- Carries the thigh cuff of an exoskeleton's left leg, on the inner face of the thigh structure.
- Datum: the knee axis; x back, y up along the thigh.
- Support: an 18 mm wide spacer with its centre at x = −32, and M6 threads behind it at y = 120, 145 and 170. It holds the part 8 mm off the thigh.
- Cuff: a bow centred at y = 204, on the wearer's side, with two M6 threads at y = 192 and 216. It is 64 mm high at these threads, higher in front of them, and 50 mm high from 25 mm behind them. It must shift from x = −15 to x = 35 and lock anywhere between.
- Load: 663 N forward or backward, acting up to 110 mm inward of the part's inner face.
- The wearer's leg is close by, so nothing may stand out on that side beside the cuff.
- 60 a year.

All the interfaces lie in one plane, so a flat piece will do. It is cut from 6 mm 7075-T6 plate, and its countersunk holes are made in a jig.

A stem 19 mm wide follows the spacer and takes three M6 screws. Their heads are sunk on the wearer's side. Just below the second screw the stem starts to widen, because the cuff's offset load twists it as well as bending it.

The upper part is 50 mm high, like the rear of the bow. At its screws the bow stands up to 7 mm past the plate's edges, and further in front; the screws themselves lie 13 mm inside those edges. Two parallel slots, 24 mm apart, give the 50 mm of travel; two screws keep the cuff from turning. The plate runs 20 mm past the rear screw position, so the slots stay closed and the bow still has a seat when it is fully back.

The model, in build123d:

```python
"""Thigh cuff carrier."""

from functools import cache
from build123d import *

CUFF_PITCH = 24
THIGH_CUFF_Y = 204
THIGH_CUFF_SCREW, THIGH_CUFF_SHIFT = -15, 50
STEM_X = -32
STEM_W = 19
STEM_SCREWS = (120, 145, 170)
CUFF_CARRIER_T = 6
BOW_H = 50
CLEAR = {3: 3.4, 4: 4.5, 5: 5.5, 6: 6.6, 8: 8.4}
SUNK_HEAD = 2.24  # ISO 10642, times the thread
Z = Vector(0, 0, 1)
DOWN = (Align.CENTER, Align.CENTER, Align.MAX)
BOTH = (-1, 1)


def holes(spots, out, d, depth, sink=0):
    """Holes that open toward `out` at the spots; sink is the diameter of a 90 degree countersink."""
    with Locations(*[Plane(origin=spot, z_dir=out) for spot in spots]):
        Cylinder(d / 2, depth, align=DOWN, mode=Mode.SUBTRACT)
        if sink:
            Cone(d / 2, sink / 2, (sink - d) / 2, align=DOWN, mode=Mode.SUBTRACT)


def sunk(spots, out, size, depth):
    """Clearance holes for countersunk screws."""
    holes(spots, out, CLEAR[size], depth, SUNK_HEAD * size)


def outline(*corners):
    """A face through corners (x, y) or (x, y, radius)."""
    with BuildSketch(mode=Mode.PRIVATE) as sketch:
        points = [c[:2] for c in corners]
        turning = sum(a[0] * b[1] - b[0] * a[1] for a, b in zip(points, points[1:] + points[:1]))
        Polygon(*(points if turning > 0 else points[::-1]), align=None)
        for x, y, r in (c for c in corners if len(c) > 2):
            fillet(sketch.vertices().sort_by_distance((x, y, 0))[0], r)
    return sketch.sketch


def slot(a, b, width, mode=Mode.SUBTRACT):
    """A slot whose end centres are a and b."""
    SlotCenterPoint(((a[0] + b[0]) / 2, (a[1] + b[1]) / 2), b, width, mode=mode)


def screw_way(a, b, size, width):
    """The face of a slot in which a screw of this size travels from a to b and meets both ends."""
    a, b = Vector(*a), Vector(*b)
    play = (b - a).normalized() * (width - size - 0.04) / 2
    with BuildSketch(mode=Mode.PRIVATE) as sketch:
        slot(tuple(a + play)[:2], tuple(b - play)[:2], width, Mode.ADD)
    return sketch.sketch


def travel_slot(a, b, size, width):
    add(screw_way(a, b, size, width), mode=Mode.SUBTRACT)


CUFF_SCREWS = [s * CUFF_PITCH / 2 for s in BOTH]


@cache
def make_thigh_cuff_carrier():
    """The left leg's; Z looks outward."""
    left, right, half = STEM_X - STEM_W / 2, STEM_X + STEM_W / 2, BOW_H / 2
    back = THIGH_CUFF_SCREW + THIGH_CUFF_SHIFT
    with BuildPart() as part:
        with BuildSketch():
            add(outline((left, STEM_SCREWS[0] - 10, 5), (right, STEM_SCREWS[0] - 10, 5), (right, STEM_SCREWS[1] - 10, 20), (right + 22, THIGH_CUFF_Y - half, 10),
                        (back + 20, THIGH_CUFF_Y - half, 8), (back + 20, THIGH_CUFF_Y + half, 8), (left, THIGH_CUFF_Y + half, 8)))
            for y in CUFF_SCREWS:
                travel_slot((THIGH_CUFF_SCREW, THIGH_CUFF_Y + y), (back, THIGH_CUFF_Y + y), 6, CLEAR[6])
        extrude(amount=-CUFF_CARRIER_T)
        sunk([(STEM_X, y, -CUFF_CARRIER_T) for y in STEM_SCREWS], -Z, 6, CUFF_CARRIER_T)
    return part.part


result = make_thigh_cuff_carrier()
```
